An elbow of the figure holds its pose by friction, and this small part brings the spring force to the friction washer.

Datum is the washer's outer face; the washer is Ø30 with an 8.3 mm hole, in phenolic. A Ø8 shoulder screw runs through everything, with its head 13 mm above the datum. Under the head lie seven disc springs, Ø16 outside, which take up 7.56 mm when they press with the wanted 680 N. In between, from 0.5 to 5 mm above the datum, is one cheek of an aluminium fork. You may open the cheek as you need, but M3 threads sit 13 mm either side of the screw, along the arm.

The part must follow the washer as it wears, yet never turn with it; the washer drags with about 1.2 N·m. Make eight a year.

It has to slide along the screw but not rotate, so the outline can't be round. I choose a slot shape, 27.95 × 17.95 mm, that slides in a matching opening of the cheek. Its flats take the 1.2 N·m.

The long side lies across the arm, because the M3 threads limit the other direction: a 9 mm half-width leaves about 2.5 mm to their holes. Nearly 18 mm of width still carries the whole rim of the Ø16 springs.

The length sets the force: 13 − 7.56 = 5.44 mm. On the washer, 680 N over the about 356 mm² inside the chamfer is 1.9 MPa, mild for phenolic.

Stainless 303 won't rust against the washer and cuts well. Face, outline and the Ø8.03 bore are milled from flat bar in one set-up, so the face is square to the screw. A 0.3 mm chamfer eases that end.

The part in CadQuery (millimetres):

```python
"""Pressure sleeve."""

import cadquery as cq

GAP = 0.3  # chamfer round the end at the washer
SLIDE = 0.05  # play of machined seats
ELBOW_SPRING = (16, 8.2, 0.9, 1.08, 1.25)  # 680 N as fitted: at a friction of 0.18 the washers hold 2.4 N m, and 1.8 after 0.3 of wear
ELBOW_STACK = 7
TONGUE_T = 9
FRICTION_T = 1.5
FORK_W = 22
FORK_GAP = TONGUE_T + 2 * FRICTION_T
PIVOT = 8
PIVOT_LONG = 30
PRESSER = (28, 18)  # oblong, so that it slides in one cheek but can't turn; it passes the springs' force to the washers
PRESSER_LONG = PIVOT_LONG - (FORK_W + FORK_GAP) / 2 - ELBOW_STACK * ELBOW_SPRING[3]  # the nut seats on the bolt's shoulder, which sets the springs

sleeve = (
    cq.Workplane("XY")
    .slot2D(PRESSER[0] - SLIDE, PRESSER[1] - SLIDE)
    .extrude(PRESSER_LONG)
    .faces("<Z")
    .edges()
    .chamfer(GAP)
    .faces(">Z")
    .workplane(origin=(0, 0, 0))
    .hole(PIVOT + 0.03)
)

result = sleeve
```
